In a dial gauge this plate carries the gear train, 30,000 a year; x and y are from the dial's centre. Its front bearings take hardened pivots of 0.785 mm at (0, 0), (3.72, 6.81) and (−3.25, −8.93), and 0.635 mm at (8.1, 0), in line with bearings behind the plate (within 0.04 mm for all but the one at (3.72, 6.81)), while seven posts with 3.03 mm spigots stand on its rear at (−14.6, −6.5), (10, −9), (−13.4, 3.5), (−13.4, 11), (14.3, 6.6), (12.6, 12.6) and (−12.84, −11.84). It lies in a 45.6 mm recess under a thin dial, is turned there with a hand tool to set a mesh, then clamped by M2 screws from behind at (±19.6, 0), and during assembly a pin at (−8, −9) must hold a sprung wheel behind it.

The pivots need a bearing metal and the posts a firm seat, and brass C260 strip gives both in one blanked piece. At 45.5 mm across, it turns freely in its recess.

It is 2 mm thick, which gives the M2 screws five threads and the posts nearly 2 mm of press length. The post seats are 3.0 mm, for 0.03 mm of interference.

Punched holes are too rough to serve as bearings, so bearings and seats are drilled and reamed in one jig; it must also keep the positions the bridge shares within 0.04 mm. The bearings are 0.8 and 0.65 mm, with 0.015 mm of play. Each opens into a 0.3 mm deep oil sink on the front, which leaves 1.7 mm of bearing.

Two 2 mm holes, at (−8, −9) and (8, 9), take a pin spanner for the mesh. The first also takes the pin that holds the sprung wheel, so that pin has to double as one leg of the spanner.

CAD program (OpenSCAD, mm):

```openscad
// Main plate.

$fn = 96;

function polar(r, angle, centre = [0, 0]) = centre + r * [cos(angle), sin(angle)];

M2 = 2;
MODULE = 0.3;
RACK_LINE = 1.65;
RACK_GEAR_TEETH = 13;
RACK_GEAR_SHIFT = 0.4;
PINION_TEETH = 12;
WHEEL_TEETH = 42;
COUNTER_OFFSET = 9.5;
COUNTER_ANGLE = 250;
CENTRES = MODULE * (WHEEL_TEETH + PINION_TEETH) / 2;
ARBOR_X = RACK_LINE + MODULE * (RACK_GEAR_TEETH / 2 + RACK_GEAR_SHIFT);
ARBOR_Y = sqrt(pow(CENTRES, 2) - pow(CENTRES - ARBOR_X, 2));
CENTRE = [0, 0];
RACK_AT = [ARBOR_X, ARBOR_Y];
MIDDLE_AT = [CENTRES, 0];
COUNTER_AT = polar(COUNTER_OFFSET, COUNTER_ANGLE);
PLATE_D = 45.5;
PLATE_T = 2;
PIVOT_D = 0.8;
FINE_PIVOT_D = 0.65;
OIL_SINK = 0.3;
SPIGOT_D = 3;
CENTRE_PILLARS = [[-14.6, -6.5], [10, -9]];
RACK_PILLARS = [[14.3, 6.6], [12.6, 12.6]];
GUIDE_PILLARS = [[-13.4, 3.5], [-13.4, 11]];
TOOL_HOLE = 2;
TOOL_HOLES = [[-8, -9], [8, 9]];  // a pin in the first holds the hairspring wound; a pin spanner in both sets the mesh
POST_PIN = 1.5;
HAIR_T = 0.1;
HAIR_R = 2.2;
HAIR_GROWTH = 1.1;
HAIR_HALVES = 15;
HAIR_POSE = 110;
SOLDER = 0.02;
HAIR_RADII = [for (n = [0:HAIR_HALVES]) HAIR_R * pow(HAIR_GROWTH, n)];
HAIR_SHIFT = [for (n = [0:HAIR_HALVES - 1]) HAIR_RADII[n + 1] - HAIR_RADII[n]]
    * [for (n = [0:HAIR_HALVES - 1]) n % 2 == 0 ? 1 : -1];  // of its last arc's centre
EYE_R = (POST_PIN + HAIR_T) / 2 + SOLDER;
STUD_AT = polar(HAIR_RADII[HAIR_HALVES] + EYE_R, HAIR_POSE + 90, polar(HAIR_SHIFT, HAIR_POSE, COUNTER_AT));
PLATE_SEATS = concat(CENTRE_PILLARS, GUIDE_PILLARS, RACK_PILLARS, [STUD_AT]);
PLATE_PIVOTS = [[CENTRE, PIVOT_D], [RACK_AT, PIVOT_D], [MIDDLE_AT, FINE_PIVOT_D], [COUNTER_AT, PIVOT_D]];
PLATE_SCREWS = [for (a = [0, 180]) polar(19.6, a)];  // their tips locate the inner dial
EPS = 0.01;

module holes(d, places) {
    for (place = places)
        translate([place[0], place[1], -EPS])
            cylinder(d = d, h = PLATE_T + 2 * EPS);
}

// A bearing, with an oil sink in the face that it is drilled from.
module pivot_hole(d, place) {
    sink_r = d / 2 + OIL_SINK;
    holes(d, [place]);
    translate([place[0], place[1], PLATE_T - sink_r])
        cylinder(r1 = 0, r2 = sink_r + EPS, h = sink_r + EPS);
}

module plate() {
    difference() {
        cylinder(d = PLATE_D, h = PLATE_T, $fn = 240);
        holes(SPIGOT_D, PLATE_SEATS);
        holes(M2, PLATE_SCREWS);
        holes(TOOL_HOLE, TOOL_HOLES);
        for (pivot = PLATE_PIVOTS)
            pivot_hole(pivot[1], pivot[0]);
    }
}

plate();
```
